This plate carries a servo motor beside a ball screw and closes one side of the belt's housing. y counts from the screw's axis, z from the bed.

- Bearing block: M6 threads at y ±32, z 19 and 47; 5 mm dowel at y -64, z 33.
- Centring ring on the screw's axis (z 33): 55.95 mm across; its screw heads end 9.7 mm from the block.
- Motor axis at y -139.7, z 42: flange 80 square, pilot 70 x 3, M6 bolts on a 90 mm circle. It moves 10 mm toward the screw and 1.5 mm away. Its fitted pulley is 44 mm across.
- Belt cover: M4 at y -84, z 6 and 78, and y ±22, z 78; 3 mm dowels at y 34, z 6 and y -55, z 78.
- Nut plate for the motor's bolts, on the belt's side: 73.6 mm square, 6 mm thick; it moves with the motor.
- Tension block: M4 at y -85, z 31 and 49.
- Peak motor torque 7.2 N m, belt pull 377 N.
- 800 a year; bed at z 0.

Two axes must keep their place on one flat part, so I mill it from 6061-T6 plate and cut all holes from the motor's side in one clamping. It is then anodised.

The outline is 225 x 80 mm and stands 2 mm off the bed. Over the block it is 10 mm thick, just enough to bury the ring's screw heads; the 56 mm bore takes its position from that ring.

Under the motor it is 16 mm thick, because the opening there is large: a slot 50 mm wide that lets the 44 mm pulley through with the motor. The bolt slots and the pilot recess share its 11.5 mm of travel. The recess is 70.2 mm wide, so the pilot guides the motor straight along y, within 4° of the belt's line, and 3.5 mm deep, so the flange seats flat.

The model, in CadQuery:

```python
"""Motor plate. x = 0 is the face under the belt cover."""

from math import sqrt
import cadquery as cq

LEAD_IN = 0.5
EDGE_BREAK = 0.3
CLEAR = {3: 3.4, 4: 4.5, 6: 6.6, 8: 9}
END_DOWEL_D = 5
DOWEL_PRESS = 0.03
DOWEL_PLAY = 0.2
AXIS_Z = 33
RETAINER_D = 56
BOX_Y = (-181.5, 43.5)
BOX_Z = (2, 82)
BOX_EDGE = 3
PLATE_T, PLATE_PAD_T, PLATE_PAD_Y = 10, 16, -93
PLATE_SCREWS = [(y, AXIS_Z + z) for y in (32, -32) for z in (14, -14)]
PLATE_DOWEL = (-64, AXIS_Z)
BOX_SCREWS = [(-84, 6), (-84, 78), (-22, 78), (22, 78)]
BOX_DOWELS = [(34, 6), (-55, 78)]
BOX_DOWEL_D = 3
BELT_PITCH = 5
BELT_TEETH = 80
TEETH = 24
CENTRES = (BELT_TEETH - TEETH) * BELT_PITCH / 2
TENSION_IN, TENSION_OUT = 10, 1.5  # with the motor slid in, the belt passes over a pulley's flange
PULLEY_WAY_D = 50
JACK_AT = (-85, 40)
JACK_SCREW_PITCH = 18
MOTOR_PILOT_D = 70
MOTOR_PILOT_L = 3
MOTOR_PCD = 90
MOTOR_Z = sum(BOX_Z) / 2
MOTOR_Y = -sqrt(CENTRES**2 - (MOTOR_Z - AXIS_Z) ** 2)
BOLT_SQUARE = MOTOR_PCD / sqrt(2)
MOTOR_BOLTS = [(MOTOR_Y + a * BOLT_SQUARE / 2, MOTOR_Z + b * BOLT_SQUARE / 2) for a in (1, -1) for b in (1, -1)]
SLOT_TRAVEL, SLOT_SHIFT = TENSION_IN + TENSION_OUT, (TENSION_IN - TENSION_OUT) / 2
PILOT_SLOT_W, PILOT_SLOT_DEPTH = MOTOR_PILOT_D + 0.2, MOTOR_PILOT_L + 0.5
JACK_SCREWS = [(JACK_AT[0], JACK_AT[1] + s * JACK_SCREW_PITCH / 2) for s in (1, -1)]


def box_outline():
    (y0, y1), (z0, z1), c = BOX_Y, BOX_Z, BOX_EDGE
    return [(y0 + c, z0), (y1 - c, z0), (y1, z0 + c), (y1, z1 - c), (y1 - c, z1), (y0 + c, z1), (y0, z1 - c), (y0, z0 + c)]


# the plate, thick only at the motor pad
plate = cq.Workplane("YZ").polyline(box_outline()).close().extrude(PLATE_PAD_T)
plate = plate.cut(
    cq.Workplane("XY")
    .box(PLATE_PAD_T - PLATE_T, BOX_Y[1] - PLATE_PAD_Y, BOX_Z[1] - BOX_Z[0], centered=False)
    .translate((PLATE_T, PLATE_PAD_Y, BOX_Z[0]))
)

# pilot slot with its lead-in
plate = (
    plate.copyWorkplane(cq.Workplane("YZ", origin=(PLATE_PAD_T, 0, 0)))
    .pushPoints([(MOTOR_Y + SLOT_SHIFT, MOTOR_Z)])
    .slot2D(SLOT_TRAVEL + PILOT_SLOT_W, PILOT_SLOT_W)
    .cutBlind(-PILOT_SLOT_DEPTH)
)
plate = plate.edges(
    cq.selectors.BoxSelector(
        (PLATE_PAD_T - 0.1, BOX_Y[0] + BOX_EDGE - 0.5, BOX_Z[0] + BOX_EDGE),
        (PLATE_PAD_T + 0.1, PLATE_PAD_Y - 1, BOX_Z[1] - BOX_EDGE),
    )
).chamfer(LEAD_IN)

# pulley way and motor bolt slots
plate = (
    plate.copyWorkplane(cq.Workplane("YZ"))
    .pushPoints([(MOTOR_Y + SLOT_SHIFT, MOTOR_Z)])
    .slot2D(SLOT_TRAVEL + PULLEY_WAY_D, PULLEY_WAY_D)
    .cutBlind(PLATE_PAD_T)
)
plate = (
    plate.copyWorkplane(cq.Workplane("YZ"))
    .pushPoints([(y + SLOT_SHIFT, z) for y, z in MOTOR_BOLTS])
    .slot2D(SLOT_TRAVEL + CLEAR[6], CLEAR[6])
    .cutBlind(PLATE_PAD_T)
)


def bore(body, places, d, lead_in=0):
    """Holes through the plate at places (y, z), from the face at PLATE_T."""
    holes = body.copyWorkplane(cq.Workplane("YZ", origin=(PLATE_T, 0, 0))).pushPoints(places)
    if lead_in:
        return holes.cskHole(d, d + 2 * lead_in, 90)
    return holes.hole(d)


plate = bore(plate, [(0, AXIS_Z)], RETAINER_D, LEAD_IN)
plate = bore(plate, PLATE_SCREWS, CLEAR[6])
plate = bore(plate, BOX_SCREWS, CLEAR[4])
plate = bore(plate, JACK_SCREWS, 4)
plate = bore(plate, [PLATE_DOWEL], END_DOWEL_D + DOWEL_PLAY, EDGE_BREAK)
plate = bore(plate, BOX_DOWELS, BOX_DOWEL_D - DOWEL_PRESS, EDGE_BREAK)

result = plate
```
